Two locks in a wooden shop counter, one in a glazed door and one in a cash drawer, need a plate that guides the key and hides the rough hole cut for it.

Datum: the axis of the key, upright as seen by the user.

- The key has a 3.8 mm shank. Its bit is 2 mm thick and reaches 8 mm below the axis.
- The rough hole behind is 15 mm high and 8 mm wide, with corners rounded to 3 mm radius, centred 3 mm below the axis.
- On the narrower of the two faces, the flat wood ends 10 mm to one side of the axis.
- The plate may be let into the wood, up to 3 mm deep.
- It is touched by keys many times a day and must not stain the wood.
- It should match dark, bronzed hinges.
- 120 a year, two in each counter.

A key scrapes this plate daily, so the wood's edge needs a metal guard that will not react with it. Brass sheet, 2 mm thick, does both. It is thick enough to let in flush and glue without pins.

The keyhole is a 5.5 mm circle with a 2.5 mm slot reaching 9 mm below the axis. That gives the bit 0.5 mm in thickness and 1 mm in length, enough to find the hole without looking.

The outline is 18 × 11 mm with round ends, centred 3 mm below the axis like the rough hole. It covers that hole by at least 1 mm all round and stays 4.5 mm inside the edge of the flat. Round ends suit a recess cut by a router. At least 2.7 mm of metal remains around the keyhole.

Laser cutting makes both outlines in one pass and needs no punch for 120 pieces. The plates are tumbled to take off the burr, then given a thin bronzed paint.

The part in FreeCAD (millimetres):

```python
"""Escutcheon."""

import math

import FreeCAD as App
import Part
from FreeCAD import Vector

KEYHOLE_D, KEYHOLE_W, KEYHOLE_DROP = 5.5, 2.5, 9
ESCUTCHEON_W, ESCUTCHEON_H, ESCUTCHEON_T, ESCUTCHEON_DROP = 11, 18, 2, 3

r = KEYHOLE_D / 2
w = KEYHOLE_W / 2
neck = -math.sqrt(r**2 - w**2)  # where the slot meets the round
a = Vector(w, 0, neck)
b = Vector(-w, 0, neck)
c = Vector(-w, 0, -KEYHOLE_DROP)
d = Vector(w, 0, -KEYHOLE_DROP)
keyhole = Part.Face(Part.Wire([
    Part.Arc(a, Vector(0, 0, r), b).toShape(),
    Part.LineSegment(b, c).toShape(),
    Part.LineSegment(c, d).toShape(),
    Part.LineSegment(d, a).toShape(),
])).extrude(Vector(0, ESCUTCHEON_T, 0))

r = ESCUTCHEON_W / 2
top = -ESCUTCHEON_DROP + ESCUTCHEON_H / 2
bottom = -ESCUTCHEON_DROP - ESCUTCHEON_H / 2
a = Vector(r, 0, top - r)
b = Vector(-r, 0, top - r)
c = Vector(-r, 0, bottom + r)
d = Vector(r, 0, bottom + r)
plate = Part.Face(Part.Wire([
    Part.Arc(a, Vector(0, 0, top), b).toShape(),
    Part.LineSegment(b, c).toShape(),
    Part.Arc(c, Vector(0, 0, bottom), d).toShape(),
    Part.LineSegment(d, a).toShape(),
])).extrude(Vector(0, ESCUTCHEON_T, 0))
plate = plate.cut(keyhole)

result = plate
Part.show(result)
```
